- Closes the open front end of a horizontal frame tube in a gas-heated kebab machine, so that fat and wash water can't collect inside.
- The tube is stainless, 30 × 30 mm outside, with 2 mm walls and 3 mm outer corner radii. Its end is sawn square. Datum: the middle of that end.
- A drawer slides crosswise past the tube, 23 mm in front of its end. A water bath's wall stands 9 mm to one side of the tube.
- The cap carries no load. It meets hot fat, detergent and cleaning cloths.
- It stays on for the machine's life, and the joint must be tight all round.
- 200 a year.

A tight, permanent closure on a stainless tube means welding, so the cap is 304 as well. At 2 mm it matches the tube's wall, and both sides of the seam take the heat alike. It takes up only 2 of the 23 mm before the drawer.

It is a flat laser-cut blank without bends or holes. The width is the tube's own 30 mm, and the lower edge is flush with the tube, with 2 mm corner radii. Nothing then stands out at the sides or below to catch a cloth.

The upper edge is flush with the tube too, with 2 mm corner radii like the lower ones: the blank is 30 × 30 mm. No load or neighbour in the brief asks for a rise above the tube. A lip of 6 mm there would catch a cloth wiped along the tube's top, and fat would gather behind it.

The part in build123d (millimetres):

```python
"""Carrier cap. The middle of the tube's end is at (210, -105, 75); +Z is up, and -Y points out of the tube."""

from build123d import *

Y = Vector(0, 1, 0)
TUBE = 30
CARRIER_X = 210
CARRIER_Z = 75
CARRIER_FRONT = -105
CARRIER_CAP_T = 2


def about(middle, size):
    return middle - size / 2, middle + size / 2


def on_y(y, corners):
    return [(c[0], y, *c[1:]) for c in corners]


def outline(panel):
    face = Face(Wire.make_polygon([c[:3] for c in panel]))
    for c in panel:
        if len(c) > 3 and c[3]:
            face = face.fillet_2d(c[3], [face.vertices().sort_by_distance(c[:3])[0]])
    return face


def pad(panel, reach, mode=Mode.ADD):
    extrude(outline(panel), reach.length, dir=reach.normalized(), mode=mode)


(left, right), (low, top) = about(CARRIER_X, TUBE), about(CARRIER_Z, TUBE)
with BuildPart() as cap:
    pad(on_y(CARRIER_FRONT, [(left, low, 2), (right, low, 2), (right, top, 2), (left, top, 2)]), -Y * CARRIER_CAP_T)

result = cap.part
```
